A deck beam of 5 mm steel carries half a pallet load, 7.4 kN at its middle (x = 0), on supports at x = ±315 mm, and needs stiffening along its inner side from near the middle out past the right-hand support. Another stiffener on the same beam covers x = −280 to 150 mm; a chain crosses below at x = −148 to −112 mm on one beam and −186 to −150 mm on the other, a cross member's web stands at x = 445 mm, and the stiffener dips into an 11 mm wide wall slot whose bottom is 40 mm below the beam's underside at the lowest position. One design should serve both beams of the deck, making 200 a year.

A web on edge gives the most stiffness for its weight, so this is a 5 mm S355 plate, laser cut and welded under the beam. Even its full depth of 35 mm would stay 5 mm off the bottom of the wall slot.

It runs from x = −104 to 440: 8 mm clear of the nearer chain and 5 mm short of the cross member. Full depth is kept from x = 246 to 420, across the support at 315.

Toward the chain the depth falls over 350 mm to only 5 mm. A deep, square end would put a hard point at the weld's end, close to the middle of the span, where bending is greatest. Where the other stiffener stops, at x = 150, this one is already 27 mm deep, so the two overlap. The right end lies beyond the support, so a short slope of 20 mm is enough there.

The part in CadQuery (millimetres):

```python
"""Long rib. It fades out toward the lift chains, so that its weld does not end at a hard point in the beam's span."""

import cadquery as cq

BEAM_T = 5
BEAM_DEPTH = 40
LONG_RIB = (-104, 440)
RIB_END = (15, 20)
LONG_RIB_END = (5, 350)

span = LONG_RIB
left = LONG_RIB_END
right = RIB_END
depth = BEAM_DEPTH - BEAM_T
t = BEAM_T

web = (
    cq.Workplane("XY")
    .polyline([
        (span[0], 0),
        (span[0], -left[0]),
        (span[0] + left[1], -depth),
        (span[1] - right[1], -depth),
        (span[1], -right[0]),
        (span[1], 0),
    ])
    .close()
    .extrude(t)
)

result = web
```
